- Holds the stump of an above-knee wearer by suction and passes all load to a metal anchor below.
- Inside shape: from each wearer's scan, typically about 240 mm deep at the groin and 285 mm at the hip.
- Datum: the anchor's axis and its upward shoulder, z = 0. The anchor is 50 mm across below the shoulder, with a 4 mm edge radius. Below z = -12 it must stay free.
- Its boss, 35 mm across with an O-ring of 31 x 2.5, rises to z = 14.
- On the boss lies an oblong metal plate, 68 mm across the leg, 60 mm fore and aft, 8 mm thick, lower edge radius 2 mm. Four M6 screws in blind holes of the boss clamp it down.
- An air valve with a 16 mm body, 7 mm long, and a 23 mm head goes on the outer side, low down.
- Load: 1,471 N along the leg, 98 mm ahead of the axis: 145 Nm each step.
- Sweat and washing; 300 a year, no two alike.

No two sockets are alike, so a mould or form would serve once. I print each in PA12 from the scan and lacquer it.

The wall is 5 mm. At the bottom the load is concentrated, so 14 mm of solid nylon stays between the anchor's shoulder and the plate. Both sit in pockets with 0.25 mm of play all round for an epoxy bed. The pocket corners follow the metal's radii of 4 and 2 mm, which spares the nylon sharp notches. The upper pocket is oblong like the plate and keeps it from turning.

The boss passes through a 35.5 mm hole with a 1 mm lead-in for the O-ring, which closes the only way for air through the floor. The valve gets a flat 28 mm boss on the curved wall, so that its 23 mm head seats all round. The brim is low at the groin and high at the hip, with its edges rounded to 2 mm.

CAD program (CadQuery, mm):

```python
"""Socket of a right leg: x to the rear, y to the outer side, z up. The brief's datum, the anchor's axis and shoulder, lies at x = -14, z = 57.5 here."""

import math
import cadquery as cq

LEAD_IN = 0.5
UP = (0, 0, 1)
LEFT = (0, -1, 0)

RECEIVER_SHOULDER = 19.5
THIGH_X, YOKE_TOP = -14, 14.5  # the anchor's axis, and the knee's mounting face, 43 below the anchor's shoulder
ANCHOR_Z, ANCHOR_D, COLLAR_HEIGHT = YOKE_TOP + RECEIVER_SHOULDER + 0.5, 50, 10
ANCHOR_HEIGHT = 23
CROSS_SLIT = 1
BOSS_D = 35
BOSS_HEIGHT = 14
BOSS_LEAD = 1
ANCHOR_EDGE = 4
BACKING_SIZE, BACKING_THICK, BACKING_EDGE = (68, 60), 8, 2  # oblong, so that its recess keys the anchor against turning
BOSS_TOP = ANCHOR_HEIGHT + BOSS_HEIGHT
BACKING_Z = ANCHOR_Z + BOSS_TOP
SOCKET_BASE, SOCKET_FLOOR, SOCKET_WALL, PRINT_PLAY = ANCHOR_Z + COLLAR_HEIGHT + CROSS_SLIT, BACKING_Z + BACKING_THICK, 5, 0.25
SOCKET_ROWS = [
    (-48.5, SOCKET_BASE, 19, SOCKET_BASE, 32, 2, 2), (-56, 51, 24.5, 51, 37, 2, 2), (-64, 58, 26, 58, 42, 2, 2),
    (-82, 78, 25, 78, 50, 2, 2.1), (-91, 100, 22, 100, 54, 2.1, 2.2), (-93, 130, 20, 130, 56, 2.1, 2.2), (-90, 160, 20, 160, 55, 2.1, 2.2),
    (-85, 200, 23, 200, 55, 2.1, 2.2), (-81, 240, 28, 240, 57, 2.1, 2.2), (-79, 280, 35, 280, 60, 2.1, 2.2),
    (-79, 320, 45, 320, 64, 2.2, 2.3), (-82, 375, 58, 375, 70, 2.2, 2.3)]
BRIM = [(-90, 318), (-30, 318), (35, 362), (90, 366), (90, 400), (-90, 400)]  # y, z: low at the groin, high at the hip
BRIM_BEND = 70
BRIM_EDGE = 2
VALVE_AT = (-34, 57, 105)
VALVE_BOSS = 28
VALVE_D = 16


def hole(at, way, d, depth, lead):
    """The room of a flat-bottomed hole; lead is the chamfer at its mouth."""
    across = cq.Vector(1, 0, 0)
    return (
        cq.Workplane(cq.Plane(at, across, across.cross(cq.Vector(way))))
        .polyline([(0, 0), (d / 2 + lead, 0), (d / 2, lead), (d / 2, depth), (0, depth)])
        .close()
        .revolve(360, (0, 0), (0, 1))
    )


def blend(rows, place):
    """The row at a place between the given ones, on a curve that passes through them and never overshoots."""
    k = min(int(place), len(rows) - 2)
    t, steps = place - k, [max(math.dist(a[:2], b[:2]), math.dist(a[2:4], b[2:4]), abs(b[4] - a[4])) for a, b in zip(rows, rows[1:])]
    rate = lambda i, c: (rows[i + 1][c] - rows[i][c]) / steps[i]
    mean = lambda p, q: 2 * p * q / (p + q) if p * q > 0 else 0
    slope = lambda i, c: mean(rate(max(i - 1, 0), c), rate(min(i, len(steps) - 1), c)) * steps[k]
    return [(1 + 2 * t) * (1 - t) ** 2 * rows[k][c] + t * (1 - t) ** 2 * slope(k, c) + t * t * (3 - 2 * t) * rows[k + 1][c] + t * t * (t - 1) * slope(k + 1, c)
            for c in range(7)]


def inset(rows, place, wall):
    """That row, a wall's thickness further in."""
    row, before, after = blend(rows, place), blend(rows, max(place - 0.2, 0)), blend(rows, min(place + 0.2, len(rows) - 1))
    chord = cq.Vector(row[2] - row[0], row[3] - row[1])
    runs = [cq.Vector(after[c] - before[c], after[c + 1] - before[c + 1]) for c in (0, 2)]
    for c, run, inward in zip((0, 2), runs, (chord, chord * -1)):
        normal = cq.Vector(-run.y, run.x).normalized()
        normal = normal * math.copysign(wall, wall * normal.dot(inward))
        row[c], row[c + 1] = row[c] + normal.x, row[c + 1] + normal.y
    row[4] -= wall * math.hypot(1, 2 * (after[4] - before[4]) / (runs[0] + runs[1]).Length)
    return row


def on_row(row, angle):
    """A point of a row's outline, at an angle from its first point."""
    c, s = math.cos(math.radians(angle)), math.sin(math.radians(angle))
    fullness = row[5] if c > 0 else row[6]
    reach = (abs(c) ** fullness + abs(s) ** fullness) ** (-1 / fullness)
    return cq.Vector((row[0] + row[2] + (row[0] - row[2]) * c * reach) / 2, row[4] * s * reach, (row[1] + row[3] + (row[1] - row[3]) * c * reach) / 2)


def skin(rows, wall=0.0, start=0.0):
    """A smooth solid through the rows, or the room inside its wall."""
    count = 3 * len(rows)
    places = [start + (len(rows) - 1 - start) * k / count for k in range(count + 1)]
    laid = [inset(rows, place, wall) if wall else blend(rows, place) for place in places]
    side = cq.Face.makeSplineApprox([[on_row(row, 165 + 7.5 * k) for k in range(49)] for row in laid], tol=0.1, minDeg=3)
    ends = [cq.Face.makeFromWires(cq.Wire.assembleEdges([edge]))
            for edge in side.Edges() if (edge.startPoint() - edge.endPoint()).Length < 1e-4]
    return cq.Workplane(obj=cq.Solid.makeSolid(cq.Shell.makeShell([side, *ends])).fix())


valve_boss = cq.Workplane("XZ", origin=VALVE_AT).circle(VALVE_BOSS / 2).extrude(3 * SOCKET_WALL)

below_floor = cq.Workplane("XY", origin=(0, 0, SOCKET_FLOOR)).rect(400, 400).extrude(-200)
room = skin(SOCKET_ROWS, SOCKET_WALL, start=1).cut(below_floor)

above_brim = (
    cq.Workplane("YZ", origin=(-120, 0, 0))
    .polyline(BRIM)
    .close()
    .extrude(240)
    .edges(cq.selectors.BoxSelector((-1, BRIM[1][0] - 1, BRIM[1][1] - 1), (1, BRIM[2][0] + 1, BRIM[2][1] + 1)))
    .fillet(BRIM_BEND)
)

anchor_pocket = (
    cq.Workplane("XY", origin=(THIGH_X, 0, ANCHOR_Z))
    .circle(ANCHOR_D / 2 + PRINT_PLAY)
    .extrude(ANCHOR_HEIGHT)
    .faces(">Z")
    .edges()
    .fillet(ANCHOR_EDGE)
)
backing_pocket = (
    cq.Workplane("XY", origin=(THIGH_X, 0, BACKING_Z))
    .slot2D(BACKING_SIZE[0] + 2 * PRINT_PLAY, BACKING_SIZE[1] + 2 * PRINT_PLAY, 90)
    .extrude(BACKING_THICK)
    .faces("<Z")
    .edges()
    .fillet(BACKING_EDGE)
)

socket = (
    skin(SOCKET_ROWS)
    .union(valve_boss)
    .cut(room)
    .cut(above_brim)
    .cut(anchor_pocket)
    .cut(backing_pocket)
    .cut(hole((THIGH_X, 0, BACKING_Z - BOSS_HEIGHT), UP, BOSS_D + 2 * PRINT_PLAY, BOSS_HEIGHT, BOSS_LEAD))
    .cut(hole(VALVE_AT, LEFT, VALVE_D + PRINT_PLAY, 4 * SOCKET_WALL, LEAD_IN))
)

result = (
    socket.edges()
    .filter(lambda e: e.geomType() == "BSPLINE" and e.BoundingBox().zmin > BRIM[0][1] - 5)
    .fillet(BRIM_EDGE)
)
```
